A wafer-measuring fixture is a box of plates, open in front for the robot. This piece closes the upper front and keeps the box from leaning sideways.

Datum: centreline x 0, height z above the platform, in mm.
- Upper plate's edge: M3 threads at x ±25.4 and ±76.8, z 183; 3 mm dowels at x ±93, z 182.5, standing 3.5 proud.
- Side walls: M3 threads at (±103, 162), (±103, 99) and (±109.2, 35).
- Robot and wafer need 206 wide, up to z 90.
- A separate guard bar lies below z 16.
- The fixture passes a door 270 wide and 220 high.
- Side load in handling: 50 N at the upper plate.
- Nothing may stand out in front to catch sleeves or gloves.
- Light, wiped with isopropanol; 40 a year.

A plain sheet would resist leaning but weigh more than twice as much. I mill a truss from 4 mm 6061-T6: a middle post 6.4 mm wide and two diagonals 7.4 mm wide at 40°.

If one diagonal takes the whole 50 N, it carries 50 / cos 40° = 65 N, or 2.2 MPa on 7.4 × 4 mm. Over its 126 mm length it would buckle only near 1.7 kN.

Diagonals can't cross the robot's opening, so two plain legs run down beside it, 210 mm apart, and end at z 28, clear of the guard bar. The outer corners are bevelled, and the whole is 239 mm wide. If the legs ran on down to z 20.5, the lower bevels would cut each to a point 0.4 mm wide, which would stand 4 mm in front of the side wall and could catch a glove or scratch a hand. At z 28 they are 6.3 mm wide, and their corners are rounded to R2.

Ten countersunk M3 screws lie just under the face. One dowel enters a round hole, the other a slot lying sideways, so the spacing of the pins can't bind. Window corners are R3.2 for the cutter. In the upper corners of the robot's opening, the same radius would leave metal 0.2 mm inside the space that robot and wafer need. Those two corners are R1.5, which takes a smaller cutter, and begin 0.5 mm outside that space.

CAD program (build123d, mm):

```python
"""Truss. Lies on its back; y is the height over the platform."""

from build123d import *

CLEAR = {2: 2.4, 3: 3.4, 4: 4.5}
CSK_D = 6.8
DOWEL_D = 3
SLIP = 0.03
SLOT_PLAY = 0.5  # the slot is this much longer than wide, so that the two pins can't bind
RAIL_H = 9.5
REF_T = 6.5
REF_HEIGHT = 181.04
REF_Z = RAIL_H + REF_T
HEIGHT = REF_Z + REF_HEIGHT
SIDE_HIGH_X = 97
OPENING_Z = 90
TRUSS_T, TRUSS_X, TRUSS_H, TRUSS_BEVEL = 4, 119.5, 180, (23.5, 30)
TRUSS_BAR, BRACE_W, BRACE_ANGLE, BRACE_Z, TRUSS_R = 6.4, 7.4, 40, 177.5, 3.2
OPENING_X = 105
OPENING_R = 1.5  # keeps the upper corners out of the space that robot and wafer need
LEG_Z, LEG_R = 28, 2  # further down, the bevels would cut the legs to points
TRUSS_TOP_SCREWS = [(25.4, 183), (76.8, 183)]
TRUSS_SIDE_SCREWS = [(103, 162), (103, 99), (109.2, 35)]
TRUSS_DOWELS = [(s * 93, 182.5) for s in (-1, 1)]  # slot, hole


def both(points):
    """The points and their mirror images in x."""
    return [(s * x, v) for s in (-1, 1) for x, v in points]


def level(points, z):
    return [(Vector(p).X, Vector(p).Y, z) for p in points]


def slots(places, pin_d, plane=Plane.XY):
    with BuildSketch(plane) as sketch:
        with Locations(*places):
            SlotCenterToCenter(SLOT_PLAY, pin_d + SLIP)
    return sketch.sketch


def octagon():
    """The outline that truss and guard bar share."""
    (bevel_x, bevel_z), low, high = TRUSS_BEVEL, (HEIGHT - TRUSS_H) / 2, (HEIGHT + TRUSS_H) / 2
    half = [(TRUSS_X - bevel_x, low), (TRUSS_X, low + bevel_z), (TRUSS_X, high - bevel_z), (TRUSS_X - bevel_x, high)]
    Polygon(*half, *[(-x, z) for x, z in reversed(half)], align=None)


def truss_outline():
    with BuildSketch() as sketch:
        octagon()
        RectangleRounded(2 * OPENING_X, 2 * OPENING_Z, OPENING_R, mode=Mode.SUBTRACT)
        Rectangle(2 * TRUSS_X, 2 * LEG_Z, mode=Mode.SUBTRACT)
        fillet(sketch.vertices().filter_by_position(Axis.Y, LEG_Z - 1, LEG_Z + 1), LEG_R)
    return sketch.sketch


def truss_windows():
    with BuildSketch() as sketch:
        with Locations((0, BRACE_Z)):
            Rectangle(2 * SIDE_HIGH_X, BRACE_Z - OPENING_Z - TRUSS_BAR, align=(Align.CENTER, Align.MAX))
            Rectangle(TRUSS_BAR, TRUSS_H, mode=Mode.SUBTRACT)
            for s in (-1, 1):
                Rectangle(3 * TRUSS_X, BRACE_W, rotation=s * BRACE_ANGLE, mode=Mode.SUBTRACT)
        fillet(sketch.vertices(), TRUSS_R)
    return sketch.sketch


with BuildPart() as truss:
    extrude(truss_outline(), TRUSS_T)
    extrude(truss_windows(), TRUSS_T, mode=Mode.SUBTRACT)
    with Locations(*level(both(TRUSS_TOP_SCREWS + TRUSS_SIDE_SCREWS), TRUSS_T)):
        CounterSinkHole(CLEAR[3] / 2, CSK_D / 2, counter_sink_angle=90)
    extrude(slots(TRUSS_DOWELS[:1], DOWEL_D), TRUSS_T, mode=Mode.SUBTRACT)
    with Locations(TRUSS_DOWELS[1]):
        Hole((DOWEL_D + SLIP) / 2)

result = truss.part
```
